On a folding drone arm, a tongue swings sideways into a slotted plastic stub. Your part slides along the arm and locks the two together by hand. It must never come off the arm.

Along the arm, from the joint's centre:
- The joint's hub reaches 39 mm.
- Stub: 29.6 mm outside up to 70 mm, then tapering to 28.4 mm at its tip, at 93 mm.
- Ridges of a right-handed thread, 33 mm across, pitch 5 mm, lie between 50 and 67 mm. The slot interrupts them.
- Beyond the stub the arm is a 25 mm anodised tube. Two 3 mm pins, sunk 0.2 mm, lie in its sides at 113 mm.
- The arm's root has a hinge lug that reaches 30 mm to one side of its axis, and its outer end a motor pod with a 30 mm neck.

The tongue has 0.2 mm of play in the stub, on the diameter, which the lock must remove. Rotor thrust bends the joint with 33 N·m. Unlocked, the part must stay where it is pushed, in dust and damp. We need 1,600 a year.

The sleeve slides on a finished tube and turns on plastic, so I choose acetal, which runs dry on both. It is turned from tube; a mould would need an unscrewing core.

The mouth has a 34 × 5 mm thread, 23 mm long. Its 30 mm core engages the stub's ridges by 1.5 mm. Behind it, a cone narrows from 29.2 to 28.4 mm and squeezes the slotted stub on the tongue. The cone first touches the stub 77 mm from the joint's centre, and the sleeve then has about 7.5 mm of travel left before its mouth reaches the hub. By then the cone has closed the stub by 0.4 mm on the diameter at 70 mm and by 0.27 mm at 87 mm, which covers the 0.2 mm of play. In the program's locked place, with the mouth at 44 mm, the cone has closed the stub by only 0.13 mm, and some play is left. It is gone at about 42.7 mm, so the sleeve must be screwed on at least 1.3 mm further, which leaves 3.7 mm for tolerance and wear. The tip, 28.4 mm in a 28.4 mm bore, isn't squeezed.

The rear guides on the tube with a 25.3 mm bore. The sleeve can pass neither the lug nor the pod's neck, so it stays on the arm. A 28.2 mm groove there takes a 24 × 2 mm O-ring, squeezed by 20%, which seals the sleeve's rear and holds it where it is parked. The mouth stays open, so dust must be wiped from the thread before locking. The ring crosses the tube's two pin holes each time, and their edges must be rounded, or they will nick it.

Outside it is 38 mm, which leaves 2 mm of wall over the thread, and 66 mm long. A low collar and three shallow grooves mark the rear end.

The part in FreeCAD (millimetres):

```python
"""Lock sleeve. Its mouth, z = 0, is threaded 34 x 5: it screws on the stub's ridges, and draws the cone behind the thread tight round stub and tongue.

z runs out along the arm. In the locked place the mouth lies 44 mm from the joint's centre: PIVOT_X from there to the arm's pivot, and SLEEVE_LOCKED on from the pivot."""

import FreeCAD as App
import Part
from FreeCAD import Vector

LEAD_IN = 0.4
Y_HUB_R = 15
STUB_LEN = 93
STUB_TAPER = 70
STUB_TIP_R = 14.2
THREAD_PLAY = 0.2
PIVOT_X = 23
SLEEVE_LEN, SLEEVE_D, SLEEVE_LOCKED = 66, 38, 21
SLEEVE_RESERVE = 5  # of thread, past the locked place, to take up tolerance and wear
SLEEVE_COLLAR, SLEEVE_GROOVES = (38.6, 9), (1, 0.4, 3, 3)  # the collar's diameter and length; width, depth, pitch and count of the grooves beside it
SLEEVE_GUIDE, SLEEVE_THREAD_D, SLEEVE_THREAD = 25.3, 34, 23  # its bore on the tube, and its thread's diameter and length
RING_GROOVE = (28.2, 2.7)
RING_AT = 61


def turn_z(profile):
    """Revolves (radius, z) points."""
    points = [Vector(r, 0, z) for r, z in profile]
    face = Part.Face(Part.makePolygon(points + points[:1]))
    return face.revolve(Vector(0, 0, 0), Vector(0, 0, 1), 360)


def bore(diameter, low, high):
    return Part.makeCylinder(diameter / 2, high - low, Vector(0, 0, low))


def ring(bore, outside, low, high):
    return turn_z([(bore / 2, low), (outside / 2, low), (outside / 2, high), (bore / 2, high)])


SLEEVE_CONE = (STUB_TAPER - PIVOT_X - SLEEVE_LOCKED + SLEEVE_RESERVE, STUB_LEN - PIVOT_X - SLEEVE_LOCKED)
SLEEVE_MINOR, SLEEVE_MAJOR = Y_HUB_R - 0.2 + THREAD_PLAY, SLEEVE_THREAD_D / 2
SLEEVE_RELIEF, SLEEVE_WAIST = SLEEVE_MAJOR + 0.1, SLEEVE_LEN - SLEEVE_COLLAR[1]
SLEEVE_OUT = [(SLEEVE_D / 2 - LEAD_IN, 0), (SLEEVE_D / 2, LEAD_IN), (SLEEVE_D / 2, SLEEVE_WAIST), (SLEEVE_COLLAR[0] / 2, SLEEVE_WAIST), (SLEEVE_COLLAR[0] / 2, SLEEVE_LEN - 1.2), (SLEEVE_COLLAR[0] / 2 - 1.2, SLEEVE_LEN)]
SLEEVE_IN = [(SLEEVE_RELIEF + 0.2, 0), (SLEEVE_MINOR, 2), (SLEEVE_MINOR, SLEEVE_CONE[0]), (Y_HUB_R - 0.4, SLEEVE_CONE[0]), (STUB_TIP_R, SLEEVE_CONE[1] - 0.6),
             (STUB_TIP_R, SLEEVE_CONE[1] + SLEEVE_RESERVE + 1), (SLEEVE_GUIDE / 2, SLEEVE_CONE[1] + SLEEVE_RESERVE + 2), (SLEEVE_GUIDE / 2, SLEEVE_LEN - LEAD_IN), (SLEEVE_GUIDE / 2 + LEAD_IN, SLEEVE_LEN)]
SLEEVE_GROOVES_AT = [SLEEVE_WAIST - k * SLEEVE_GROOVES[2] for k in range(SLEEVE_GROOVES[3])]

sleeve = turn_z([*SLEEVE_OUT, *reversed(SLEEVE_IN)])
sleeve = sleeve.cut(bore(2 * SLEEVE_MAJOR, 0, SLEEVE_THREAD))
sleeve = sleeve.cut(bore(2 * SLEEVE_RELIEF, SLEEVE_THREAD, SLEEVE_CONE[0]))
sleeve = sleeve.cut(bore(RING_GROOVE[0], RING_AT - RING_GROOVE[1] / 2, RING_AT + RING_GROOVE[1] / 2))
for z in SLEEVE_GROOVES_AT:
    sleeve = sleeve.cut(ring(SLEEVE_D - 2 * SLEEVE_GROOVES[1], 2 * SLEEVE_D, z - SLEEVE_GROOVES[0], z))

result = sleeve.removeSplitter()
Part.show(result)
```
